A gantry robot stands on four hollow posts of 177.8 mm square tube, and each needs a base that joins it to a concrete floor. Measured from the post's centre, four M20 anchor studs stand at ±125 mm both ways and rise 48 mm out of the floor; each takes a 37 mm washer and an 18 mm nut. Stiffening ribs on the post reach 65 mm out from the middle of its faces. The floor may be 8 mm out of level, so the post must be set upright before the gap is grouted. The base carries 9 kN downwards and, when a slide hits its end stop, a moment of 12 kN m. The post is closed by welding at both ends, and its air must get out. We need 120 a year.

The moment decides the thickness. Across anchor rows 250 mm apart, 12 kN m pulls 24 kN on each of two studs. They stand 36 mm outside the post's face, which bends a 320 mm wide plate of 15.88 mm to about 129 MPa. S235 yields at 235, so it will do, before the ribs are counted.

The plate is 320 mm square: 35 mm from each stud's centre to the edge, and room for ribs that end 154 mm from the centre. It is laser-cut with its 22 mm anchor holes. A fifth hole in the middle vents the post.

Four M16 threads at ±125 and ±80 mm take levelling screws, clear of the anchor washers. A 25 mm screw keeps full thread until the plate stands 9 mm up, enough for the floor. These holes are tapped after cutting. Plate, washer and nut use 37 of the stud's 48 mm, which leaves 11 mm for the grout gap.

The part in CadQuery (millimetres):

```python
"""Foot."""

import cadquery as cq

SIDES = (-1, 1)


def four(dx, dy, x=0, y=0):
    return [(x + i * dx, y + j * dy) for j in SIDES for i in SIDES]


T16 = 15.88
CLEAR = {3: 3.4, 4: 4.5, 5: 5.5, 6: 6.6, 8: 9, 10: 11, 12: 13.5, 20: 22}
FOOT, ANCHORS = 320, four(125, 125)
JACK_D = 16
JACKS = four(125, 80)


def make_foot():
    return (
        cq.Workplane("XY")
        .box(FOOT, FOOT, T16, centered=(True, True, False))
        .edges("|Z")
        .fillet(15)
        .faces(">Z")
        .workplane(origin=(0, 0, T16))
        .pushPoints(ANCHORS + [(0, 0)])  # the middle hole vents the post
        .hole(CLEAR[20])
        .pushPoints(JACKS)
        .hole(JACK_D)
    )


result = make_foot()
```
